- Under a quadcopter, this part links a tilting brick gripper to the body and lets it slide up on contact.
- Datum: the tilt pivot at its lowest position; heights count up.
- Gimbal ring at the pivot: 7 mm thick, with a window of 12.8 x 6.2 mm. A 3 mm steel pin crosses the short way. The ring must swing 18° each way and stop there on this part.
- Bush: 14 mm bore, from 35.7 to 45.7 mm.
- Above it, the guide opens in a 45° cone to a 20.4 mm bore with flats 17.4 mm apart, square to the pin. The part rests in the cone where it is 20 mm wide, at 49 mm, and must not turn.
- Upper stop: a flat seat at 81 mm; stroke 28 mm. From the seat a 6 mm pin reaches 20 mm down inside the spring.
- Coil spring, 8 mm outside, 18.9 mm when closed, pushes down from that seat.
- Load: 24 N down, 7.4 N sideways at the pivot. Sand, no oil.
- 10 a year.

Nearly everything here is round, so I turn it from aluminium 6061-T6 and mill only the flats and the pin hole. Hard anodising gives the shank a surface that runs dry in the bush.

The shank is 13.94 mm. At the top a 20 mm collar with a 45° underside is the lower stop, and its two flats, 17 mm apart, stop rotation. Its top is at 53 mm, which leaves the 28 mm stroke to the seat.

The spring sits in a 9 mm bore, 30 mm deep. With the rod fully up the spring still has 30 mm, well over its closed 18.9 mm, and the seat's pin ends 10 mm above the bore's floor. The wall round it is 2.5 mm; at the bush's middle, where the bending peaks, the side pull gives only 7.4 x 40.7 / 220 mm³ = 1.4 MPa.

At the foot a 10 mm neck is milled to a tongue 6 mm thick for the ring's window. At 18° the neck needs 10 / cos 18° + 7 tan 18° = 12.8 mm, so it meets the window's rim there and is the stop. The pin runs in a 3.03 mm hole.

The part in build123d (millimetres):

```python
"""Slide rod. About the pivot: tongue, shank, and the collar with its two flats."""

from build123d import *

DOWN = (Align.CENTER, Align.CENTER, Align.MAX)
EDGE = 0.4  # broken edges and lead-ins
ROD_D, ROD_PLAY, ROD_TOP, ROD_SHOULDER = 14, 0.06, 53, 8  # heights over the pivot
ROD_COLLAR_D, ROD_COLLAR_H, ROD_FLATS = 20, 4, 17
NECK_D, TONGUE_W, TONGUE_END, TONGUE_TOP = 10, 6, 3.5, 6.5
SHANK = (ROD_D - ROD_PLAY) / 2
ROD_PROFILE = [(NECK_D / 2 - EDGE, -TONGUE_END), (NECK_D / 2, EDGE - TONGUE_END), (NECK_D / 2, ROD_SHOULDER - EDGE), (SHANK - EDGE, ROD_SHOULDER - EDGE),
               (SHANK, ROD_SHOULDER), (SHANK, ROD_TOP - ROD_COLLAR_H - ROD_COLLAR_D / 2 + SHANK), (ROD_COLLAR_D / 2, ROD_TOP - ROD_COLLAR_H)]
SPRING_BORE, SPRING_BORE_L = 9, 30
PIN_RUN = 3.03

collar = ROD_COLLAR_D / 2
with BuildPart() as rod:
    with BuildSketch(Plane.XZ):
        Polygon((0, -TONGUE_END), *ROD_PROFILE, (collar, ROD_TOP - EDGE), (collar - EDGE, ROD_TOP), (0, ROD_TOP), align=None)
    revolve(axis=Axis.Z)
    with Locations((0, 0, ROD_TOP)):
        Hole(SPRING_BORE / 2, SPRING_BORE_L)
        with GridLocations(0, ROD_FLATS + ROD_D, 1, 2):
            Box(ROD_COLLAR_D, ROD_D, 2 * ROD_COLLAR_H, align=DOWN, mode=Mode.SUBTRACT)
    with Locations((0, 0, TONGUE_TOP)):
        with GridLocations(0, TONGUE_W + ROD_D, 1, 2):
            Box(ROD_D, ROD_D, TONGUE_TOP + TONGUE_END, align=DOWN, mode=Mode.SUBTRACT)
    with Locations(Plane.XZ):
        Hole(PIN_RUN / 2)

result = rod.part
```
